All cables and air of an industrial robot arrive at a box on the back of its cast base, where four M6 threads stand at 244 x 150 mm. Seen from outside, from the middle of that pattern, the sockets are: power at (52, -46), needing an 82 x 35 mm window; signal at (-32, -46), 20 mm; tool cable and air at (-100, -24) and (-100, -56), both M16 x 1.5. Inside, a 130 x 68 mm board is centred at (-48, 28) and an 88 x 68 mm board at (68, 28), each on 10 mm posts with M3 studs. A battery and an earth screw also need places. Six brake buttons on the smaller board, at 22 x 20 mm pitch round (68, 38), are pressed from outside, through finger holes in a 12 mm thick guard, so that no knock releases a brake and lets the arm fall. The guard's two M4 screws stand at (30, 38) and (106, 38). Plugs behind the sockets need over 60 mm of depth. The hall is dusty, the box is opened to change the battery, and 100 are built a year.

Sockets, boards and battery all hang on one wall, so the box comes off with its contents and leaves only the harness behind.

It is a sand-cast cup of A356, 270 x 176 mm and 88 mm deep. A folded sheet box would need welded corners to keep dust out, and its wall would be too thin to thread. The cast wall is 6 mm, which gives an M4 screw eight turns and the M16 x 1.5 fittings four, so none of them needs a nut inside. The sides have 1.5° of draft.

Four columns in the corners carry the fixing screws. They are counterbored 50 mm deep, so an M6 x 50 screw does: 38 mm of metal, then about 11 mm of thread in the base. Of the cast faces only the rim is milled flat, for a gasket. Six 9 mm holes take rubber boots over the brake buttons, and the M5 earth screw has its own thread in the wall.

The part in CadQuery (millimetres):

```python
"""Connection box."""

import math
import cadquery as cq

CLEAR = {3: 3.4, 4: 4.5, 5: 5.5, 6: 6.6, 8: 9, 10: 11, 12: 13.5, 16: 17.5, 20: 22}  # ISO 273
STOCK = 3  # machining stock on castings
BOX_W = 270
BOX_H = 176
BOX_DEPTH = 88
BOX_WALL = 6
BOX_CORNER, BOX_EDGE, BOX_BOSS, BOX_DRAFT = 16, 8, 18, 1.5


def grid_of(dx, dy, nx=2, ny=2, at=(0, 0)):
    return [(at[0] + dx * (i - (nx - 1) / 2), at[1] + dy * (k - (ny - 1) / 2)) for i in range(nx) for k in range(ny)]


def drafted(w, h, r, z0, z1, draft, edge):
    """A rounded rectangle drawn from z0 to z1 with draft, its far edge rounded."""
    by = (z1 - z0) * math.tan(math.radians(draft))
    near = cq.Sketch().rect(w, h).vertices().fillet(r)
    far = cq.Sketch().rect(w - 2 * by, h - 2 * by).vertices().fillet(r - by)
    return (
        cq.Workplane("XY", origin=(0, 0, z0))
        .placeSketch(near, far.moved(cq.Location(cq.Vector(0, 0, z1 - z0))))
        .loft(ruled=True)
        .faces(">Z")
        .edges()
        .fillet(edge)
    )


BOX_SCREWS = grid_of(BOX_W - 26, BOX_H - 26)
MEASURING_SIZE, BRAKE_SIZE = (130, 68), (88, 68)
MEASURING_AT, BRAKE_AT = (-48, 28), (68, 28)
MEASURING_HOLES, BRAKE_HOLES = (
    grid_of(w - 9, h - 9, at=at) for (w, h), at in ((MEASURING_SIZE, MEASURING_AT), (BRAKE_SIZE, BRAKE_AT))
)
BUTTON_FIELD = (BRAKE_AT[0], BRAKE_AT[1] + 10)
BUTTONS = grid_of(22, 20, 3, 2, BUTTON_FIELD)
POWER_SOCKET, SIGNAL_SOCKET, TOOL_SOCKET, AIR_INLET = (52, -46), (-32, -46), (-100, -24), (-100, -56)
POWER_SCREWS, POWER_WINDOW, SIGNAL_SCREWS = grid_of(103, 32, at=POWER_SOCKET), (82, 35, 5), grid_of(20, 20, at=SIGNAL_SOCKET)  # bulkhead housing of size 16B, DIN EN 175301-801
GUARD_HOLES = grid_of(76, 0, 2, 1, BUTTON_FIELD)
BATTERY_SCREWS = grid_of(0, 56, 1, 2, (-68, -44))
BOX_EARTH = (114, -17)

# A cast cup on its rim, with a column inside for each screw.
room = drafted(
    BOX_W - 2 * BOX_WALL, BOX_H - 2 * BOX_WALL, BOX_CORNER - BOX_WALL,
    -STOCK, BOX_DEPTH - BOX_WALL, BOX_DRAFT, max(BOX_EDGE - BOX_WALL, 3),
)
for x, y in BOX_SCREWS:
    column = cq.Solid.makeCone(
        BOX_BOSS / 2, (BOX_BOSS + BOX_DEPTH / 12) / 2, BOX_DEPTH + STOCK, cq.Vector(x, y, -STOCK)
    )
    room = room.cut(cq.Workplane(obj=column))

casting = drafted(BOX_W, BOX_H, BOX_CORNER, -STOCK, BOX_DEPTH, BOX_DRAFT, BOX_EDGE).cut(room)

# The cut that takes the stock from the rim
rim = cq.Workplane("XY", origin=(0, 0, -STOCK)).box(BOX_W + 12, BOX_H + 12, STOCK, centered=(True, True, False))

window = (
    cq.Workplane("XY", origin=(*POWER_SOCKET, BOX_DEPTH - BOX_WALL - 0.5))
    .box(POWER_WINDOW[0], POWER_WINDOW[1], BOX_WALL + 0.5, centered=(True, True, False))
    .edges("|Z")
    .fillet(POWER_WINDOW[2])
)

result = (
    casting.cut(rim)
    .cut(window)
    .faces(">Z")
    .workplane(origin=(0, 0, BOX_DEPTH))
    .pushPoints(BOX_SCREWS)
    .cboreHole(CLEAR[6], 11, 50)
    .pushPoints([SIGNAL_SOCKET])
    .hole(20)
    .pushPoints(POWER_SCREWS + GUARD_HOLES)
    .hole(4)
    .pushPoints([AIR_INLET, TOOL_SOCKET])
    .hole(16)
    .pushPoints([BOX_EARTH])
    .hole(5)
    .pushPoints(SIGNAL_SCREWS + BATTERY_SCREWS + MEASURING_HOLES + BRAKE_HOLES)
    .hole(3)
    .pushPoints(BUTTONS)
    .hole(9)
)
```
